Between a toy drone's thin steel rotor shaft and its propeller there has to be an adapter. Heights are from its lower end, which rests on a loose spacer 4 mm across.

Shaft: a knurled tip, 1.4 mm over the knurl, reaches up to 5.9 mm. The adapter must turn with it and not pull off.

Propeller: its hub's bore starts at 2.3 mm, 4.2 mm wide, and tapers to 3.97 mm at a seat 13.5 mm up. Over the top 5.7 mm the bore has a flat, 1.58 mm from the axis. A 1.7 x 6 mm tapping screw holds the hub down, with its head's underside 1.2 mm above the seat. Owners will change propellers several times.

The adapter passes on 5.8 mN m and 0.43 N of lift at up to 6,600 rpm, and has to stay tight after damp storage. Clockwise and anticlockwise propellers use the same one. 400,000 a year.

Acetal keeps its size in damp air and holds a formed thread through several propeller changes, so it serves both ends of this moulding.

At the bottom, a 1.32 mm blind hole presses onto the knurl with 0.08 mm of grip. The hole is 5.9 mm deep and stops on the shaft's end, which sets the propeller's height without a gauge.

At the top, a 1.27 mm pilot is 5.5 mm deep, for the 4.8 mm of screw that enters it. That leaves 2.1 mm of solid plastic between the two holes, so the screw can't push against the shaft.

The outside tapers from 4.1 to 3.8 mm, which gives the mould its draft and the hub 0.15 mm of play. A flat 1.5 mm from the axis, over the top 6 mm, takes the torque: about 5.8 / 1.2 = 5 N at its edge. The screw only has to hold the hub down.

CAD program (FreeCAD, mm):

```python
"""Shaft sleeve."""

import math
import FreeCAD as App
import Part
from FreeCAD import Vector

DRAFT = 0.6
HUB_TOP = 29.3
HUB_SEAT = -4.3
GEAR_Z = -11.6
SHAFT_L = 29
PRESS = 0.08
TIP_D = 1.4
SLEEVE_Z, SLEEVE_D, SLEEVE_FLAT, SLEEVE_FLAT_L = 11.5, 4.1, 1.5, 6
SLEEVE_L = HUB_TOP + HUB_SEAT - SLEEVE_Z


def lean(height, angle=DRAFT):
    return abs(height) * math.tan(math.radians(angle))


def post(at, d, root, tip, draft=DRAFT):
    """A round boss, pin or hole, d across at its tip and wider toward its root."""
    way = 1 if tip > root else -1
    return Part.makeCone(d / 2 + lean(tip - root, draft), d / 2, abs(tip - root), Vector(*at, root), Vector(0, 0, way))


def sleeve_socket():
    """The round hole for the shaft's knurled tip, on which the sleeve stops."""
    depth, d = GEAR_Z + SHAFT_L - SLEEVE_Z, TIP_D - PRESS
    hole = Part.makeCylinder(d / 2, depth + 1, Vector(0, 0, -1))
    return hole.fuse(Part.makeCone(d / 2 + 0.3, d / 2, 0.3))


sleeve = Part.makeCone(SLEEVE_D / 2, SLEEVE_D / 2 - lean(SLEEVE_L), SLEEVE_L)
top_edges = [e for e in sleeve.Edges if e.CenterOfMass.z > SLEEVE_L - 0.01]
sleeve = sleeve.makeChamfer(0.3, top_edges)

flat_top, flat_low = SLEEVE_L + 0.01, SLEEVE_L - SLEEVE_FLAT_L
flat = Part.Face(Part.makePolygon([
    Vector(SLEEVE_FLAT, -3, flat_low),
    Vector(3, -3, flat_low),
    Vector(3, -3, flat_top),
    Vector(SLEEVE_FLAT - lean(flat_top - flat_low), -3, flat_top),
    Vector(SLEEVE_FLAT, -3, flat_low),
])).extrude(Vector(0, 6, 0))
sleeve = sleeve.cut(flat)
sleeve = sleeve.cut(sleeve_socket())
sleeve = sleeve.cut(post((0, 0), 1.27, SLEEVE_L + 1, SLEEVE_L - 5.5, 0.5))

result = sleeve.removeSplitter()
Part.show(result)
```
